A multirotor's arm folds down for transport. This piece joins it to the hub.

Datum: x outboard from the pivot axis, z up from the lower hub plate.
- Hub plates lie at z = 0 and 38. Both have M3 clearance holes at x = -55 and -27, y = ±15.5. For location, the lower one also has a 3.1 mm hole at x = -41, y = -15.5, and a slot of that width along y at y = 15.5.
- The pivot is an M5 bolt along y at z = 13.5.
- The arm's tongue is 24 wide. Its sole lies at z = 8 from x = -48 to -20.5, then slopes down to z = 1 at x = -13. It swings up through 70°.
- An M5 hold-down bolt comes down through the tongue at x = -34, with 1.2 kN.
- A 4 mm cross pin in the tongue, 13 from the pivot, ends the fold. It moves from 200° to 130°, measured from outboard upward.
- The arm's sleeve turns 14.5 from the pivot.
- Lift puts up to 60 N m on the arm.
- Outdoors, dry; 80 a year.

Lift turns the tongue downward, so I give it a floor to land on between two cheeks. That makes a clevis, milled from 6061-T6.

The channel is 24.2 wide for the 24 mm tongue, and open above and behind for the swing. In a 38 mm body it leaves cheeks of 6.9, which take M3 threads from both plates and the two dowels.

At about 37 mm behind the pivot, 60 N m presses with 1.6 kN. Across the channel that bends the floor by 1,600 x 24.2 / 8 = 4.8 N m, or 15 MPa on 30 x 8 mm. The 8 mm is there for the M5 hold-down thread. The floor stops at x = -27, where the tongue's belly needs room.

An arc slot 4.3 wide guides the 4 mm pin and stops the fold. At the flight end it runs 3° further, so the tongue meets the floor before the pin meets the slot. The nose has a radius of 13.5 and clears the sleeve by 1 mm. Windows lighten the cheeks.

CAD program (CadQuery, mm):

```python
"""Arm root. A clevis with a floor. Thrust presses the arm's tongue onto the floor, and the hold-down bolt clamps it there."""

import math
import cadquery as cq

PITCH = {2.5: 0.45, 3: 0.5, 4: 0.7, 5: 0.8, 8: 1.25}
PIN_PRESS = 0.02
HUB_GAP = 38
PIVOT_H = 13.5
PIVOT_HOLE = 5.03
FOLD = 70
ROOT_L, ROOT_W, ROOT_FLAT, ROOT_THREAD, KNOB_X = 62, 38, 20, 7, -34
ROOT_CHANNEL_W = 24.2
ROOT_FLOOR = 8
ROOT_FLOOR_END = -27
ROOT_SCREW_Y, ROOT_DOWEL_X, ROOT_DOWEL_DEEP = 15.5, -41, 7
ROOT_WINDOW = (36, 16)
ROOT_SCREWS = [(x, s * ROOT_SCREW_Y) for x in (-55, -27) for s in (-1, 1)]
ROOT_DOWELS = [(ROOT_DOWEL_X, s * ROOT_SCREW_Y) for s in (-1, 1)]
FOLD_PIN_R, FOLD_PIN_ANGLE, FOLD_SLOT, STOP_PIN_D = 13, 200, 4.3, 4


def polar(r, angle):
    return (r * math.cos(math.radians(angle)), r * math.sin(math.radians(angle)))


def drill_depth(size, depth):
    return depth + 4 * PITCH[size]


def blind(d, depth):
    """A drilled hole up from the origin, with the drill's point beyond its depth."""
    return (
        cq.Workplane("XZ")
        .polyline([(0, 0), (d / 2, 0), (d / 2, depth), (0, depth + 0.3 * d)])
        .close()
        .revolve(360, (0, 0), (0, 1))
    )


def tapped(body, plane, points, size, depth):
    """Blind threads, each with its tap drill running on beyond it."""
    return (
        body.copyWorkplane(cq.Workplane(plane))
        .pushPoints(points)
        .hole(size, depth)
        .pushPoints(points)
        .hole(size - PITCH[size], drill_depth(size, depth))
    )


def arc_slot(workplane, r, start, end, width):
    """The outline of a slot round the origin, anticlockwise between the centres of its ends."""
    inner, outer, middle = r - width / 2, r + width / 2, (start + end) / 2
    (sx, sy), (ex, ey) = polar(r, start), polar(r, end)
    (su, sv), (eu, ev) = polar(width / 2, start - 90), polar(width / 2, end + 90)
    return (
        workplane.moveTo(*polar(outer, start))
        .threePointArc(polar(outer, middle), polar(outer, end))
        .threePointArc((ex + eu, ey + ev), polar(inner, end))
        .threePointArc(polar(inner, middle), polar(inner, start))
        .threePointArc((sx + su, sy + sv), polar(outer, start))
        .close()
    )


def root_opening():
    """Where the floor ends, for the belly of the tongue."""
    return (
        cq.Workplane("XY")
        .box(-2 * ROOT_FLOOR_END, ROOT_CHANNEL_W, ROOT_FLOOR, centered=(True, True, False))
        .edges("|Z")
        .fillet(5)
    )


nose = math.degrees(math.atan2(HUB_GAP - PIVOT_H, -ROOT_FLAT) - math.acos(PIVOT_H / math.hypot(ROOT_FLAT, HUB_GAP - PIVOT_H)))
x, z = polar(PIVOT_H, nose)
front_x, front_z = polar(PIVOT_H, (nose - 90) / 2)
folded = FOLD_PIN_ANGLE - FOLD + math.degrees((FOLD_SLOT - STOP_PIN_D) / 2 / FOLD_PIN_R)

part = (
    cq.Workplane("XZ")
    .moveTo(-ROOT_L, 0)
    .lineTo(0, 0)
    .threePointArc((front_x, PIVOT_H + front_z), (x, PIVOT_H + z))
    .lineTo(-ROOT_FLAT, HUB_GAP)
    .lineTo(-ROOT_L, HUB_GAP)
    .close()
    .extrude(ROOT_W / 2, both=True)
    .pushPoints([(0, PIVOT_H)])
    .circle(PIVOT_HOLE / 2)
    .cutThruAll()
    .pushPoints([(-39, HUB_GAP / 2)])
    .slot2D(*ROOT_WINDOW)
    .cutThruAll()
)
pivot = cq.Workplane("XZ", origin=(0, 0, PIVOT_H))
part = part.cut(arc_slot(pivot, FOLD_PIN_R, folded, FOLD_PIN_ANGLE + 3, FOLD_SLOT).extrude(ROOT_W, both=True))

channel = (
    cq.Workplane("XY", origin=(0, 0, ROOT_FLOOR))
    .box(4 * ROOT_L, ROOT_CHANNEL_W, HUB_GAP, centered=(True, True, False))
)
part = part.cut(channel).cut(root_opening())

underside = cq.Plane(origin=(0, 0, 0), xDir=(1, 0, 0), normal=(0, 0, -1))
top = cq.Plane(origin=(0, 0, HUB_GAP), xDir=(1, 0, 0), normal=(0, 0, 1))
for plane in (underside, top):
    part = tapped(part, plane, ROOT_SCREWS, 3, ROOT_THREAD)
for dowel_x, dowel_y in ROOT_DOWELS:
    part = part.cut(blind(3 - PIN_PRESS, ROOT_DOWEL_DEEP).translate((dowel_x, dowel_y, 0)))
part = part.cut(cq.Workplane("XY").center(KNOB_X, 0).circle(5 / 2).extrude(ROOT_FLOOR))

result = part
```
